Needed: the link between a robot's elbow housing and its wrist, 1,500 a year. Distances are in mm along its axis from the elbow's joint face.

1. At 0 it enters a 170 bore and is held by ten M12 screws from the wrist's side, at (±45, −111), (±136, −87), (±146, −8), (±101, 55) and (±44, 147) from the axis, with a Ø10 dowel at (0, −106).
2. At 635 it takes the roll reducer: pilot 172, twelve M8 on Ø191. Two M10 × 1 ports at 612, above and below, let its grease in.
3. A Ø55 drive tube turns inside. Its bearing, Ø80 × 16, sits at 569 to 585, with a 72 × 8 seal behind it. A Ø148 baffle closes the root, held by three M4 screws on Ø158.
4. The load is 165 kg at 1,365 and a 70 kg wrist at 890. Accelerating triples the bending.
5. Weight counts against the shoulder's drive.
6. On the left at 465 sits a hose clamp with a foot of 58 × 30, 100 from the axis. Its two M8 screws are 20 above and 20 below the axis.

A closed tube is the lightest section for bending and roll torque together, and here it also guards the drive shafts. I cast it in aluminium A356 round one core and have it solution-treated and aged (T6).

The tube has walls of about 11 mm and is slimmest, about Ø146, some 445 mm from the root. The moment there is 165 × 9.81 × 0.92 + 70 × 9.81 × 0.445 = 1.8 kN m, which gives 12 MPa. Tripled, it stays under 40 MPa against a yield of 180, so the walls are there for stiffness and casting.

The wide screw pattern can't follow a round tube, so the root is a three-lobed flange, 24 mm thick, that blends into the tube over about 80 mm. Notches in the blend leave room for screws and washers.

A web near the tip carries bearing and seal, and separates the reducer's grease from the hollow. Both ends are milled, and the fits are jig-ground in line so that the drive tube runs true.

CAD program (CadQuery, mm):

```python
"""Forearm, with its axis along x, y to the left and z up. The elbow's joint face, the brief's 0, is at x = 335."""

import math
import cadquery as cq

STOCK = 3  # on cast faces that are machined
PLAY = 0.04
SLIP = 0.02
LEAD = 0.8
M = {4: (0.7, 3.3), 8: (1.25, 6.8)}  # pitch, core
M12_CLEAR = 13.5
CLIP_GROOVE, CLIP_T = 83.5, 2.5  # DIN 472, for a bore of 80
DOWEL_D = 10
DOWEL_L = 30
DOWEL_HOLE = DOWEL_L / 2 + 2
GAUGE_HOLE = (6, 8)  # one on each side of every joint: a two-pin gauge drops into the pair at the axis's zero
RV45_OD, RV45_PILOT, RV45_PCD, RV45_COUNT = 208, 172, 191, 12
RV45_M, RV45_FLANGE, RV45_ROOM = 8, 24, 32
SPIGOT_H = 6  # of the root, in the elbow housing's bore
B6010_OD, B6010_WIDTH = 80, 16
SEAL_OD, SEAL_WIDTH = 72, 8
HOSE_ACROSS, HOSE_ALONG, HOSE_PITCH = 58, 30, 40
MODULE = 2
WRIST_TEETH = (44, 48)
FLOAT = 1  # half the gap between the seal and the bearing
ROOT_FACE = 335  # metal on metal, with flange sealant
LOBE_R = 82
WRIST_MOTOR_ANGLES = {"J4": 206, "J5": 90, "J6": -26}  # round the forearm axis, from +y toward +z
ROOT_T, ROOT_PILOT = 24, 170
BAFFLE_D = 148
BAFFLE_L = 8
BAFFLE_PCD = 158
ROOT_HOLES = [(side * y, z) for y, z in ((45, -111), (136, -87), (146, -8), (101, 55), (44, 147)) for side in (1, -1)]
ROOT_DOWEL = (0, -106)
FORE_ROWS = [(96, 400), (86, 480, 300), (73, 780, 300), (82, 885, 80), (104, 928, 20)]  # (r, x) of the tube
FLARE_END, FORE_WALL = 440, 11
J4_FACE = 970
HOSE_POST_X = 800


def polar(r, degrees):
    return (r * math.cos(math.radians(degrees)), r * math.sin(math.radians(degrees)))


def circle_of(pcd, count, start=None):
    """A bolt circle; unless told otherwise its holes straddle the x axis."""
    return [polar(pcd / 2, (180 / count if start is None else start) + k * 360 / count) for k in range(count)]


def hull(circles, x):
    """The band round circles (y, z, r), listed anticlockwise, at x."""
    normals = [math.degrees(math.atan2(b[1] - a[1], b[0] - a[0]) - math.acos((a[2] - b[2]) / math.dist(a[:2], b[:2])))
               for a, b in zip(circles, [*circles[1:], circles[0]])]

    def rim(c, angle):
        u, v = polar(c[2], angle)
        return (c[0] + u, c[1] + v)

    wire = cq.Workplane("YZ", origin=(x, 0, 0)).moveTo(*rim(circles[0], normals[-1]))
    for k, c in enumerate(circles):
        enter, leave = normals[k - 1], normals[k]
        wire = wire.threePointArc(rim(c, enter + (leave - enter) % 360 / 2), rim(c, leave))
        wire = wire.lineTo(*rim(circles[(k + 1) % len(circles)], leave))
    return wire.close()


def turned(profile):
    """Revolves a profile (r, x), or (r, x, radius) where it is rounded, about the forearm axis."""
    section = cq.Sketch().polygon([p[:2] for p in (*profile, profile[0])])
    for r, x, radius in (p for p in profile if len(p) == 3):
        section = section.reset().vertices(cq.NearestToPointSelector((r, x, 0))).fillet(radius)
    return cq.Workplane("YX").placeSketch(section.reset()).revolve(360, (0, 0), (0, 1))


def disc(d, low, high):
    return cq.Workplane("YZ", origin=(low, 0, 0)).circle(d / 2).extrude(high - low)


def seat(d, bottom, mouth):
    """A fitted bore, with a lead at its mouth."""
    r = d / 2
    return turned([(0, bottom), (r, bottom), (r, mouth - math.copysign(LEAD, mouth - bottom)), (r + LEAD, mouth), (0, mouth)])


def holes(plane, origin, points, d, deep, m=0, thread=0):
    r = d / 2
    mouth = [(r, -thread), (m / 2, -thread), (m / 2, 2)] if m else [(r, 2)]
    profile = [(0, -deep - r / math.tan(math.radians(59))), (r, -deep), *mouth, (0, 2)]
    hole = cq.Workplane("XZ").polyline(profile).close().revolve(360, (0, 0), (0, 1)).val()
    return cq.Workplane(plane, origin=origin).pushPoints(points).eachpoint(lambda loc: hole.moved(loc), True)


def tapped(plane, origin, points, m, thread):
    pitch, core = M[m]
    return holes(plane, origin, points, core, thread + 2 * pitch, m, thread)


def grease_port(plane, origin, points, deep):
    return holes(plane, origin, points, 9, deep, 10, 11)


# Its length: it goes about 2.5 diameters into aluminium
CASE_SCREW = 5 * math.floor((RV45_FLANGE + 2.7 * RV45_M) / 5)
WRIST_CENTRES = MODULE * sum(WRIST_TEETH) / 2
LOBES = {joint: polar(WRIST_CENTRES, angle) for joint, angle in WRIST_MOTOR_ANGLES.items()}
ROOT_BACK = ROOT_FACE + ROOT_T
ROOT_MOUTH = ROOT_FACE - SPIGOT_H
J4_ROOM = J4_FACE - RV45_ROOM
J4_BEARING = J4_FACE - 50
J4_BEARING_SEAT = J4_BEARING - B6010_WIDTH
J4_SEAL_SEAT = J4_BEARING_SEAT - SEAL_WIDTH - 2 * FLOAT


def flare_section(x, share):
    """From the three-lobed root (share 1) to the round tube (share 0)."""
    lobes = [LOBES["J5"], LOBES["J4"], (0, LOBES["J4"][1] - 4), LOBES["J6"]]
    return hull([(y * share, z * share, LOBE_R + 8 * (1 - share)) for y, z in lobes], x)


def forearm_skin():
    root = flare_section(ROOT_FACE - STOCK, 1).extrude(ROOT_T + STOCK + 1)
    step = (FLARE_END - ROOT_BACK - 1) / 3
    flare = cq.Solid.makeLoft([flare_section(ROOT_BACK + 1 + k * step, share).val()
                               for k, share in enumerate((1, 0.52, 0.2, 0.03))])
    tube = turned([(0, ROOT_MOUTH - STOCK), (88, ROOT_MOUTH - STOCK), (90, ROOT_FACE), *FORE_ROWS,
                   (RV45_OD / 2, J4_FACE + STOCK), (0, J4_FACE + STOCK)])
    foot = cq.Sketch().rect(HOSE_ACROSS + 12, HOSE_ALONG + 12).vertices().fillet(14).reset()
    post = cq.Workplane("ZX", origin=(HOSE_POST_X, 100 - 45, 0)).placeSketch(foot).extrude(45, taper=8)
    return root.union(cq.Workplane(obj=flare)).union(tube).union(post)


def forearm_room():
    web = J4_SEAL_SEAT - 5
    return turned([(0, ROOT_FACE - 20), (72, ROOT_FACE - 20), (72, ROOT_FACE + 10, 20), (86, 400, 40),
                   *((r - FORE_WALL, x, f) for r, x, f in FORE_ROWS[1:3]),
                   (72, web, 10), (32, web), (32, J4_ROOM + STOCK), (RV45_PILOT / 2 - 4, J4_ROOM + STOCK),
                   (RV45_PILOT / 2 - STOCK, J4_FACE + 10), (0, J4_FACE + 10)])


forearm = forearm_skin().cut(forearm_room())

# Room for the root screws and their washers
for y, z in ROOT_HOLES:
    forearm = forearm.cut(hull([(y, z, 13.5), (1.3 * y, 1.3 * z, 18)], ROOT_BACK).extrude(FLARE_END - ROOT_BACK))

# Root: spigot top, root face and spigot, baffle seat, baffle screws and dowel
spigot_r = (ROOT_PILOT - PLAY) / 2
forearm = (
    forearm
    .cut(disc(190, ROOT_MOUTH - 2 * STOCK, ROOT_MOUTH))
    .cut(turned([(spigot_r, ROOT_FACE), (182, ROOT_FACE), (182, ROOT_MOUTH),
                 (spigot_r - LEAD, ROOT_MOUTH), (spigot_r, ROOT_MOUTH + LEAD)]))
    .cut(seat(BAFFLE_D, ROOT_MOUTH + BAFFLE_L + 1, ROOT_MOUTH))
    .cut(tapped("ZY", (ROOT_MOUTH, 0, 0), circle_of(BAFFLE_PCD, 3, 180), 4, 10))
    .cut(holes("ZY", (ROOT_FACE, 0, 0), [(ROOT_DOWEL[1], ROOT_DOWEL[0])], DOWEL_D, DOWEL_HOLE))
)

# Tip: reducer face, pilot and screws, gauge hole, bearing seat, seal seat and circlip groove
forearm = (
    forearm
    .cut(disc(RV45_OD + 12, J4_FACE, J4_FACE + 2 * STOCK))
    .cut(seat(RV45_PILOT, J4_ROOM, J4_FACE))
    .cut(tapped("YZ", (J4_FACE, 0, 0), circle_of(RV45_PCD, RV45_COUNT), RV45_M, CASE_SCREW - RV45_FLANGE + 3))
    .cut(holes("XZ", (J4_FACE - 12, -RV45_OD / 2, 0), [(0, 0)], *GAUGE_HOLE))
    .cut(seat(B6010_OD + SLIP, J4_BEARING_SEAT, J4_ROOM))
    .cut(seat(SEAL_OD, J4_SEAL_SEAT, J4_BEARING_SEAT))
    .cut(disc(CLIP_GROOVE, J4_BEARING, J4_BEARING + CLIP_T + 0.1))
)

forearm = (
    forearm
    .cut(grease_port("YZ", (J4_ROOM, 0, 0), circle_of(106, 4), 50))  # hold it on the mill, and are then plugged
    .cut(grease_port("XY", (J4_FACE - 23, 0, RV45_OD / 2), [(0, 0)], 22))
    .cut(grease_port("YX", (J4_FACE - 23, 0, -RV45_OD / 2), [(0, 0)], 22))
    .cut(tapped("ZX", (HOSE_POST_X, 100, 0), circle_of(HOSE_PITCH, 2, 0), 8, 20))
    .cut(holes("YZ", (ROOT_BACK, 0, 0), ROOT_HOLES, M12_CLEAR, ROOT_T + 1))
)

result = forearm
```
